This is the flat top of a low painted stool that holds ritual objects and sometimes a 900 N sitter, under whom it may sag at most 1 mm. Take the centre of its underside as datum: it rests on, and is joined rigidly all round to, a timber frame 386 mm square outside and 346 mm square inside, and four 4 mm wood screws rise 20 mm above the underside at x and y = ±131.3 mm. Fingers must be able to lift the stool by the top's edge, the flat area must be at least 350 mm square, and the whole must stay within 450 mm square and 45 mm of thickness; no fixing may show from above, it lives indoors with seasonal humidity and brief spills, cost matters, and 600 are needed a year.

The rigid joint all round rules out a solid timber panel, which would move about 4 mm across its grain over the seasons. I use MDF, sawn from sheet, then drilled, trimmed and edge-rounded on a router, and painted.

At 25 mm thick it sags about 0.3 mm over the 346 mm opening; 16 mm would sag 1.1 mm. The thickness also keeps the screw tips 5 mm below the upper surface. The 2.8 mm pilots are 20 mm deep to suit the screws, and they centre the top on the frame.

A 406 mm square overhangs the frame by 10 mm on every side, enough for fingertips. The upper edge is rounded 3 mm, which leaves 400 mm flat, and the lower edge 1 mm where fingers pull. The corners have a 3.5 mm radius in plan, slightly more than the edge rounding, so that it runs round them unbroken.

The part in CadQuery (millimetres):

```python
"""Top. Fibreboard panel, underside on z = 0."""

from math import radians, sqrt, tan
import cadquery as cq

TOP, TOP_T = 406, 25
TOP_CORNER_R, TOP_EDGE_R, TOP_UNDER_R = 3.5, 3, 1
APRON = 386
RAIL_T = 20
BLOCK_W, BLOCK_T = 30, 25
BLOCK_BACK = 44  # from the frame's inside corner to the near side of the block across it; the screw rises through the block's middle
TOP_SCREW_L = 45
PILOT_D = 2.8
INSIDE = APRON / 2 - RAIL_T
BLOCK_MID = BLOCK_BACK + BLOCK_W / 2
TOP_PILOT_AT, TOP_PILOT_DEPTH = INSIDE - BLOCK_MID / sqrt(2), TOP_SCREW_L - BLOCK_T
DRILL_POINT = 0.5 / tan(radians(59))  # length of a drill's point for each mm of its diameter


def pilot_hole(d, depth):
    """A drilled blind hole, from z = 0 up; it starts outside the face, so that the cut opens it cleanly."""
    return (
        cq.Workplane("XZ")
        .polyline([(0, -d), (d / 2, -d), (d / 2, depth), (0, depth + d * DRILL_POINT)])
        .close()
        .revolve(360, (0, 0, 0), (0, 1, 0))
    )


top = (
    cq.Workplane("XY")
    .box(TOP, TOP, TOP_T, centered=(True, True, False))
    .edges("|Z")
    .fillet(TOP_CORNER_R)
    .faces(">Z")
    .edges()
    .fillet(TOP_EDGE_R)
    .faces("<Z")
    .edges()
    .fillet(TOP_UNDER_R)
)

# pilot holes
pilot = pilot_hole(PILOT_D, TOP_PILOT_DEPTH).val()
pilots = (
    cq.Workplane("XY")
    .rarray(2 * TOP_PILOT_AT, 2 * TOP_PILOT_AT, 2, 2)
    .eachpoint(lambda loc: pilot.moved(loc))
)

result = top.cut(pilots)
```
